- Suction cup that grips cartons and sealed goods from above.
- It must hold 36 N at -60 kPa and stand -75 kPa.
- Carton tops differ by up to 10 mm, and the cup has to make that up.
- It hangs on a plastic nipple. Below the nipple's collar come a stem 10.5 mm in diameter and 8 mm long, then a 13 mm barb that tapers to 10.6 mm over 5.5 mm, then a 9.7 mm rim 0.6 mm high.
- The nearest neighbouring cup is 50.9 mm away, centre to centre.
- Collar to load: 60 mm at most.
- Fitters pull worn cups off and push new ones on by hand, on the robot.
- Halls at -10 to 40 °C, with board dust.
- 17,400 a year.

Silicone stays soft at -10 °C and stretches off a mould core, so the folds can be moulded in one piece. The volume repays the mould.

- A bellows pulls with the mean diameter of its folds. At 45 mm outside and 30 mm mean inside, that is 707 mm² x 0.06 MPa = 42 N. Neighbouring cups still clear each other by 5.9 mm.
- The 2.5 folds at 13 mm pitch, with walls of 1.2 mm nominal, 1.13 mm as drawn on the flanks, should close by about 18 mm; this is to be tested.
- The lip thins to a 0.7 mm edge, which follows the board.
- The neck's bore is 9.4 mm, so the 10.5 mm stem stretches it by 12% and seals. Below it a 13.6 mm room takes the barb without strain, and a chamfer at the mouth helps it on.
- Total height is 52 mm.

The part in build123d (millimetres):

```python
"""Cup. z runs up from the lip; the nipple's collar lies on the neck's end, at z = 52."""

import math
from build123d import *

CUP_HEIGHT, LIP_D, FOLD_D, WAIST_D, NECK_D = 52, 44, 45, 23, 19
FOLD_PITCH, CUP_WALL, LIP_EDGE, NECK_ROOT_Z = 13, 1.2, 0.7, 36
FOLD_R, WAIST_R, THROAT_R, NECK_R = 1, 1.5, 0.5, 4
NECK_BORE, NECK_GRIP, BARB_ROOM_D = 9.4, 8, 13.6


def rounded(corners):
    """A face from corners (x, y) or (x, y, radius)."""
    with BuildSketch() as outline:
        with BuildLine():
            FilletPolyline([c[:2] for c in corners], radius=[c[2] if len(c) > 2 else 0 for c in corners], close=True)
        make_face()
    return outline.sketch


def cup_corners():
    """The cup's wall from the lip up the outside, and from the neck down the inside, as (radius, z, fillet)."""
    waist, neck = WAIST_D / 2, NECK_D / 2
    slope = math.atan2(FOLD_PITCH / 2, (FOLD_D - WAIST_D) / 2)
    tip = FOLD_D / 2 + FOLD_R * (1 / math.sin(slope) - 1)  # where the flanks of a rounded fold would meet
    wall = CUP_WALL / math.sin(slope)  # the wall, measured across
    folds = [(r, k * FOLD_PITCH / 2) for k, r in enumerate((waist, tip, waist, tip), 1)]
    outside = [(LIP_D / 2, 0, 0), (LIP_D / 2, LIP_EDGE, 0), *((r, z, FOLD_R if r == tip else WAIST_R) for r, z in folds), (neck, NECK_ROOT_Z, NECK_R), (neck, CUP_HEIGHT, 0.5)]
    grip = CUP_HEIGHT - NECK_GRIP
    bore = [(NECK_BORE / 2 + 0.8, CUP_HEIGHT, 0), (NECK_BORE / 2, CUP_HEIGHT - 0.8, 0), (NECK_BORE / 2, grip, 0), (BARB_ROOM_D / 2, grip, 0.5), (BARB_ROOM_D / 2, NECK_ROOT_Z + 0.5, WAIST_R)]
    inside = [(r - wall, z, FOLD_R / 2 if r == tip else THROAT_R) for r, z in reversed(folds)]
    return outside, [*bore, *inside, (LIP_D / 2 - LIP_EDGE, 0, 0)]


outside, inside = cup_corners()
with BuildPart() as cup:
    revolve(Plane.XZ * rounded(outside + inside), axis=Axis.Z)

result = cup.part
```
